- The robot's tool face: tools are bolted on and off here for years.
- Tool side to ISO 9409-1-40-4-M6: spigot Ø50, centring bore Ø25, four M6 on a 40 mm circle, one Ø6 pin hole on the same circle.
- Robot side: a reducer's output face, Ø50, with a Ø8 centring stub 3.5 mm high, four M5 threads on a 37 mm circle, at 17° above and below the horizontal on both sides, and a Ø5 dowel on that circle at the bottom.
- The two faces are 15 mm apart.
- Torque: 27 N m peak. Tool mass 5 kg.
- The axis has no stop, so its zero must be visible from outside, at the top, where the reducer's fixed case, Ø64, has a V mark.
- Spatter and dust; 1,000 a year.

Threads that see many tool changes should be steel, so this is C45, turned, drilled and blackened.

The two bolt circles nearly coincide, at 37 and 40 mm, so the screws have to share the ring. The M5 lie at 17° and the M6 at 45°, which leaves about 1.9 mm between an M5 head's pocket and an M6 thread. The pockets are Ø9 and 6 mm deep, so the heads sink below the tool face and 9 mm of steel stays under them.

Four M5 of class 12.9 at about 9 kN each hold 4 × 9,000 × 0.12 × 0.0185 = 80 N m by friction, three times the peak. A Ø8 bore over the reducer's stub centres the flange, and the dowel sets only the angle.

The centring bore is 11 mm deep. The M6 threads run through all 15 mm. At the robot side a rim of Ø58 × 8 mm carries a V mark, 0.5 mm deep, for the zero.

CAD program (build123d, mm):

```python
"""Tool flange. z = 0 is the face on the reducer and z = 15 the tool's; y points up at the axis's zero."""

import math
from collections import namedtuple
from build123d import *

Round = namedtuple("Round", "plane d depth above cored fit island ramp", defaults=(0, 0, False, 0, 0))  # ramp: length of a 30 degree lead-in
Flat = namedtuple("Flat", "plane size r depth above", defaults=(0,))
Holes = namedtuple("Holes", "plane spots d depth kind through above", defaults=("drill", True, 0))
Hexagon = namedtuple("Hexagon", "plane across depth")
Notch = namedtuple("Notch", "plane length depth", defaults=(1.5,))  # a 90 degree V along the plane's x
Kerf = namedtuple("Kerf", "plane r")  # a saw cut on the plane, through the +y half of a hub
Slit = namedtuple("Slit", "plane length depth")  # a round-ended slot along the plane's x
Turned = namedtuple("Turned", "outer inner", defaults=((),))  # steps of (diameter, z where it ends)
PITCH = {3: 0.5, 4: 0.7, 5: 0.8, 6: 1.0, 8: 1.25, 10: 1.5, 12: 1.75, 16: 2.0}


def pz(z, way=1, x=0, y=0):
    return Plane((x, y, z), (1, 0, 0), (0, 0, way))


def polar(r, angle):
    return r * math.cos(math.radians(angle)), r * math.sin(math.radians(angle))


def radial(r, angle, z):
    return Plane((*polar(r, angle), z), (0, 0, 1), (*polar(1, angle), 0))


def ring(pcd, count, start=0):
    return [polar(pcd / 2, start + 360 * k / count) for k in range(count)]


def tapped(plane, spots, d, depth, through=False):
    return Holes(plane, spots, d, depth, "tap", through)


def clear(plane, spots, d, depth):
    """Medium clearance holes to ISO 273, but 18 for M16, where it has 17.5."""
    return Holes(plane, spots, {3: 3.4, 4: 4.5, 5: 5.5, 6: 6.6, 8: 9, 10: 11, 12: 13.5, 16: 18}[d], depth)


def spotface(holes, d, above):
    return Holes(holes.plane, holes.spots, d, 0, "spot", False, above)


FLANGE_X = 115
EDGE = 0.3
KERF_W, SLIT_W = 1, 3  # widths of a Kerf and a Slit, which this part doesn't have
A6_X = 100
A6_PCD = 37
OUTPUT_DOWEL = (5, 12)
A6_RING, A6_PINS = ring(A6_PCD, 2, 17) + ring(A6_PCD, 2, -17), [(0, A6_PCD / 2)]
TOOL_RING, TOOL_PIN = ring(40, 4, 45), [(0, 20)]  # ISO 9409-1-40-4-M6
TOOL_FLANGE = Turned([(58, 8), (50, FLANGE_X - A6_X)], [(8, 4), (25, FLANGE_X - A6_X)])
A6_SCREWS = clear(pz(9), A6_RING, 5, 9)  # sunk between the tool's threads
TOOL_FLANGE_CUTS = [A6_SCREWS, spotface(A6_SCREWS, 9, 6), Holes(pz(15), [(u, -v) for u, v in A6_PINS], OUTPUT_DOWEL[0], 15, "ream"),
                    tapped(pz(15), TOOL_RING, 6, 15, True), Holes(pz(15), TOOL_PIN, 6, 7, "ream", False),
                    Notch(radial(TOOL_FLANGE.outer[0][0] / 2, 90, 4), 10, 0.5)]  # A6's zero mark


def outline(points, plane=Plane.XY):
    """A face through (u, v) or (u, v, corner radius)."""
    face = Face(Wire.make_polygon([p[:2] for p in points]))
    for u, v, r in (p for p in points if len(p) == 3):
        face = face.fillet_2d(r, [face.vertices().sort_by_distance((u, v, 0))[0]])
    return plane * (face if face.normal_at().Z > 0 else -face)


def oblong(w, h, r, plane=Plane.XY):
    return outline([(i * w / 2, j * h / 2, r) for i, j in ((-1, -1), (1, -1), (1, 1), (-1, 1))], plane)


def hexagon(across, plane=Plane.XY):
    return outline(ring(across / math.cos(math.pi / 6), 6, 30), plane)


def half(points):
    """The half section (r, z) of a round piece."""
    return outline(points, Plane.XZ)


def spun(points, plane):
    return plane * Solid.revolve(half(points), 360, Axis.Z)


def on(holes):
    """The place of each hole of a pattern."""
    return [holes.plane.location * Pos(*spot) for spot in holes.spots]


def drill_size(holes):
    return {"tap": round(holes.d - PITCH.get(holes.d, 0) + 0.01, 1), "ream": holes.d - 0.2}.get(holes.kind, holes.d)


def drill_depth(holes):
    """Blind holes are drilled deeper than they are tapped or reamed."""
    return holes.depth + (0 if holes.through else {"tap": 2 * PITCH.get(holes.d, 0), "ream": 1}.get(holes.kind, 0))


def removed(feature):
    """The solids that a machined feature takes away."""
    if isinstance(feature, Hexagon):
        return [Solid.extrude((hexagon(2 * feature.across, feature.plane) - hexagon(feature.across, feature.plane)).face(), feature.plane.z_dir * -feature.depth)]
    if isinstance(feature, Notch):
        vee = outline([(0, -feature.depth), (feature.depth + 1, 1), (-feature.depth - 1, 1)], Plane.YZ.offset(-feature.length / 2))
        return [feature.plane * Solid.extrude(vee, (feature.length, 0, 0))]
    if isinstance(feature, Kerf):
        return [Solid.extrude(outline([(-feature.r, 0), (feature.r, 0), (feature.r, feature.r), (-feature.r, feature.r)], pz(feature.plane.origin.Z)), feature.plane.z_dir * KERF_W)]
    if isinstance(feature, Slit):
        with BuildSketch(mode=Mode.PRIVATE) as slot:
            SlotCenterPoint((feature.length / 2, 0), (feature.length, 0), SLIT_W)
        return [feature.plane * Solid.extrude(slot.face(), (0, 0, -feature.depth))]
    if isinstance(feature, Flat):
        return [Solid.extrude(oblong(*feature.size, feature.r, feature.plane.offset(-feature.depth)), feature.plane.z_dir * (feature.depth + feature.above))]
    r, floor = feature.d / 2, -feature.depth
    if isinstance(feature, Round):
        lead_in = [(r, -feature.ramp), (r + feature.ramp * math.tan(math.pi / 6), 0)] if feature.ramp else [(r, -EDGE), (r + EDGE, 0)]
        mouth = lead_in if feature.fit else [(r, feature.above)]
        return [spun([(feature.island / 2, floor), (r, floor), *mouth, (feature.island / 2, feature.above)], feature.plane)]
    core, deep = drill_size(feature) / 2, -drill_depth(feature)
    cone = [(0, deep - core / math.tan(math.radians((118 if feature.kind == "jig" else 140) / 2)))]
    end = [*cone, (core, deep), (core, floor)] if deep < floor else cone if feature.kind in ("drill", "jig") and not feature.through else [(0, floor)]
    hole = spun([*end, (r, floor), (r, feature.above), (0, feature.above)], Plane.XY)
    return [place * hole for place in on(feature)]


def machine(features):
    """Cuts seats, pockets and holes into the part that is being built."""
    for feature in features:
        add(removed(feature), mode=Mode.SUBTRACT, clean=False)


def steps(sizes, way):
    """(r, z) along a stepped outside (way 1) or bore (way -1), each standing corner chamfered."""
    points, start = [], 0
    for k, (d, end) in enumerate(sizes):
        before, after = (way * (d - sizes[i][0]) > 4 * EDGE if 0 <= i < len(sizes) else True for i in (k - 1, k + 1))
        points += [(d / 2 - way * EDGE, start), (d / 2, start + EDGE)] if before else [(d / 2, start + (EDGE if abs(d - sizes[k - 1][0]) < EDGE else 0))]
        points += [(d / 2, end - EDGE), (d / 2 - way * EDGE, end)] if after else [(d / 2, end)]
        start = end
    return points


sizes = TOOL_FLANGE
features = TOOL_FLANGE_CUTS

bore = steps(sizes.inner, -1) if sizes.inner else [(0, 0), (0, sizes.outer[-1][1])]
with BuildPart() as part:
    revolve(half(steps(sizes.outer, 1) + bore[::-1]), Axis.Z)
    machine(features)

result = part.part
```
